This is the visible front skin of a shop robot's bumper, which moves back 10 mm when it touches something and may be knocked with 300 N; two stiff bars, 12 mm thick and centred 44 and 88 mm above the floor, back it from inside. Measured from the robot's vertical axis, the body behind is 478 mm wide with corners of about R 88, the front panel's face stands 260 mm ahead from 101.5 mm height up, the side panels begin 183.5 mm ahead, and the floor plate's edge lies 260 mm ahead between 22 and 28 mm height. The skin holds three 14 mm ultrasonic sensors at 64 mm height, one in the middle and two 155 mm to the sides turned 12 degrees outward, and two 36 × 22 mm range sensors at 72 mm height, 185 mm to the sides and turned 34 degrees; 200 are made a year, white like the covers.

A wide, curved skin at 200 a year is work for thermoforming: 2.5 mm ABS over one form, then routed. The shape opens to the rear, so it draws off the form forwards.

The band stands 271 mm ahead of the axis, 11 mm in front of the panel, so the full 10 mm of travel ends before it is flush. Its ends stop 12 mm short of the side panels and keep 2 mm when pushed in.

The lower edge steps out to a lip, 22 mm above the floor. Its slope comes to rest against the floor plate 0.7 mm past the end of travel, so a hard kick low down meets steel. The upper edge ends at 94 mm, level with the upper bar.

The sensor openings are cut square to the surface where each sensor looks out. The band also has four shallow upright hollows, three slits and three notches in the lip.

The part in CadQuery (millimetres):

```python
"""Bumper. The origin lies on the floor, 13 ahead of the robot's vertical axis; the front faces -y."""

import math
import cadquery as cq

WALL = 2.5  # formed covers
GROUND = 22  # clearance under covers and floor plate
BODY_PLAN = (239, 262, 88, 1200, 2500)
SEAM_Y = 184  # the side panels end 0.5 short of here
BUMPER_AHEAD, BUMPER_INSET, BUMPER_GAP = 13, 4, 1.5
BAND_TOP = 94
LIP_TOP, LIP_ROOT, LIP_AHEAD, LIP_INSET = 27, 31, 2, 1
FLUTES = ((44, 12, 4), (106, 115, 5))  # centre from the middle, radius, depth
SLIT_W = 18
SLIT_H = 4.5
SLIT_Z = 40
SLIT_SHIFT = 14.5
NOTCH_TOP = 30
SONAR_Z = 64
SONAR_D = 14
SONAR_ANGLE = 12
RANGER_Z = 72
RANGER_W = 36
RANGER_H = 22
RANGER_R = 2.5
RANGER_ANGLE = 34
BUMPER_TRAVEL = 10  # the switches open after 1.5; the rest stops the robot from the 0.1 m/s at which it nears an obstacle
SIDES = (-1, 1)
UP = (0, 0, 1)
AHEAD = (0, -1, 0)


def corner(a, b, r, side, end):
    """Centre of a plan's corner."""
    x = y = 0
    for _ in range(20):
        x = a - side + math.sqrt((side - r) ** 2 - y ** 2)
        y = b - end + math.sqrt((end - r) ** 2 - x ** 2)
    return x, y


def plan(sizes, inset=0, z=0, y=0):
    """A square with crowned sides and round corners, drawn in by inset."""
    a, b, r, side, end = sizes
    centre = cq.Vector(*corner(*sizes))
    p, q = (centre + (centre - cq.Vector(*c)).normalized() * (r - inset) for c in ((a - side, 0), (0, b - end)))
    m = centre + (p + q - centre * 2).normalized() * (r - inset)
    outline = cq.Workplane("XY", origin=(0, y, z)).moveTo(-p.x, p.y)
    for s in SIDES:
        outline = (
            outline.threePointArc((s * (a - inset), 0), (s * p.x, s * p.y))
            .threePointArc((s * m.x, s * m.y), (s * q.x, s * q.y))
            .threePointArc((0, s * (b - inset)), (-s * q.x, s * q.y))
            .threePointArc((-s * m.x, s * m.y), (-s * p.x, s * p.y))
        )
    return outline.close().val()


def upright(point, way):
    """Location of an upright plane that faces the given way, y up."""
    return cq.Plane(origin=point, xDir=cq.Vector(*UP).cross(cq.Vector(*way)), normal=cq.Vector(*way)).location


def on_corner(side, angle, radius, z):
    """A plane at a front corner of the body that faces outward, y up."""
    x, y = corner(*BODY_PLAN)
    way = cq.Vector(side * math.sin(math.radians(angle)), -math.cos(math.radians(angle)), 0)
    return upright((cq.Vector(side * x, -y, z) + way * radius).toTuple(), way.toTuple())


BAND_R = BODY_PLAN[2] - BUMPER_INSET
BAND_Y = BODY_PLAN[1] - BUMPER_INSET
BUMPER_END = SEAM_Y + BUMPER_TRAVEL + BUMPER_GAP - BUMPER_AHEAD


def flute_centre(x, radius, depth):
    crown = BODY_PLAN[4] - BUMPER_INSET
    return -(BAND_Y - crown + math.sqrt(crown ** 2 - x ** 2)) - radius + depth


def bumper_form(wall=0, past=0):
    drop = wall * math.tan(math.atan2(LIP_AHEAD + BUMPER_INSET - LIP_INSET, LIP_ROOT - LIP_TOP) / 2)
    sections = [
        plan(BODY_PLAN, LIP_INSET + wall, GROUND - past, -LIP_AHEAD),
        plan(BODY_PLAN, LIP_INSET + wall, LIP_TOP - drop, -LIP_AHEAD),
        plan(BODY_PLAN, BUMPER_INSET + wall, LIP_ROOT - drop),
        plan(BODY_PLAN, BUMPER_INSET + wall, BAND_TOP + past),
    ]
    front = cq.Workplane("XZ", origin=(0, past - BUMPER_END, 0)).rect(600, 600).extrude(200)
    form = cq.Workplane(obj=cq.Solid.makeLoft(sections, True)).intersect(front)
    for x, radius, depth in FLUTES:
        foot = LIP_ROOT + 1.5 - wall * math.tan(math.pi / 8)
        shoulder = depth + 0.5
        for s in SIDES:
            flute = (
                cq.Workplane("XZ", origin=(s * x, flute_centre(x, radius, depth), foot))
                .polyline([
                    (0, 0),
                    (radius + wall - shoulder, 0),
                    (radius + wall, shoulder),
                    (radius + wall, shoulder + BAND_TOP),
                    (0, shoulder + BAND_TOP),
                ])
                .close()
                .revolve(360, (0, 0, 0), (0, 1, 0))
            )
            form = form.cut(flute)
    return form


def rounded_block(face, width, height, radius, depth, y=0):
    """A block with round corners that reaches depth to both sides of a face."""
    block = cq.Workplane("XY").box(width, height, 2 * depth).edges("|Z").fillet(radius)
    return block.translate((0, y, 0)).val().moved(face)


SLIT_FACES = [
    upright((0, -BAND_Y, 0), AHEAD),
    *[on_corner(s, RANGER_ANGLE, BAND_R, 0) * cq.Location((-s * SLIT_SHIFT, 0, 0)) for s in SIDES],
]
SONAR_FACES = [
    on_corner(-1, SONAR_ANGLE, BAND_R, SONAR_Z),
    upright((0, -BAND_Y, SONAR_Z), AHEAD),
    on_corner(1, SONAR_ANGLE, BAND_R, SONAR_Z),
]

bumper = bumper_form().cut(bumper_form(WALL, 2))

# A slit in the band and a notch in the lip.
for face in SLIT_FACES:
    bumper = bumper.cut(rounded_block(face, SLIT_W, SLIT_H, 1.6, 14, SLIT_Z))
    bumper = bumper.cut(rounded_block(face, SLIT_W, 12, 1.6, 14, NOTCH_TOP - 6))

for side in SIDES:
    face = on_corner(side, RANGER_ANGLE, BAND_R, RANGER_Z)
    bumper = bumper.cut(rounded_block(face, RANGER_W, RANGER_H, RANGER_R, 10))

for face in SONAR_FACES:
    bumper = bumper.cut(cq.Workplane("XY").cylinder(12, SONAR_D / 2).val().moved(face))

result = bumper
```
